A feeder's sheet-metal tray, 1.5 mm thick in stainless 304, has to be bolted to a vibrating platform, and this part gives it its threads. The datum is the platform's centre. The platform is 115 mm long and 70 mm wide, with M5 bolts from below on 95 × 36 mm; each reaches 5.3 mm above its face. The tray's floor lies on top of this part and is flat for 25 to 27 mm either side of the centre line; beyond that, walls rise at 54°. The part is welded to the tray and should pass its load into those walls. Tray and goods, 2.35 kg together, are shaken at 156 m/s², which makes 370 N each way at 60 Hz. Weight counts, food dust must find no rust, and 600 are needed yearly.

The tray's own sheet is too thin for threads. A 6 mm plate gives the M5 bolts their full 5.3 mm and keeps their tips off the floor. Stainless 304 welds to the tray without a change of metal and does not rust.

A plate that ended under the flat floor would work the thin sheet up and down between its weld and the walls. So four lobes reach 35 mm from the centre line, past the floor's edge, where a weld can fill the groove under the wall's bend. The bolt holes sit in these lobes, 18 mm out and under the flat floor, a few millimetres clear of the weld.

Between the lobes the plate narrows to a waist of about 39 mm. That saves some 90 g against a plain rectangle. The 13 mm lobe radii and 55 mm waist radii let the weld run round without sharp corners. Laser cutting makes this outline with no tool, and the holes are drilled and tapped in a jig.

The part in build123d (millimetres):

```python
"""Tray mount."""

from build123d import *

TIE_XS = (-11, 104)
TRAY_BOLT_XS = (-1, 94)
TRAY_BOLT_Y = 18
MOUNT_T, MOUNT_LOBE_R, MOUNT_WAIST_R = 6, 13, 55
MOUNT_LOBE_Y, MOUNT_WAIST_Y = 46, 9  # corners before rounding
M5 = 5


def near(shapes, *points):
    """The vertices or edges whose middles lie nearest to the points."""
    return [min(shapes, key=lambda s: (s.center() - Vector(p)).length) for p in points]


def rounded(*corners):
    """An outline through corners (x, y) or (x, y, radius)."""
    with BuildSketch(mode=Mode.PRIVATE) as outline:
        with BuildLine():
            Polyline([c[:2] for c in corners], close=True)
        make_face()
        for corner in corners:
            if len(corner) == 3:
                fillet(near(outline.vertices(), corner[:2]), corner[2])
    return outline.sketch


def mount_outline():
    x = (TIE_XS[1] - TIE_XS[0]) / 2
    with BuildSketch(mode=Mode.PRIVATE) as outline:
        add(rounded((-x, -MOUNT_LOBE_Y, MOUNT_LOBE_R), (0, -MOUNT_WAIST_Y, MOUNT_WAIST_R), (x, -MOUNT_LOBE_Y, MOUNT_LOBE_R), (x, 0), (-x, 0)))
        mirror(about=Plane.XZ)
    return outline.face()


span = TRAY_BOLT_XS[1] - TRAY_BOLT_XS[0]
with BuildPart() as mount:
    with BuildSketch():
        add(mount_outline())
        with GridLocations(span, 2 * TRAY_BOLT_Y, 2, 2):
            Circle(M5 / 2, mode=Mode.SUBTRACT)
    extrude(amount=MOUNT_T, dir=(0, 0, 1))

result = mount.part
```
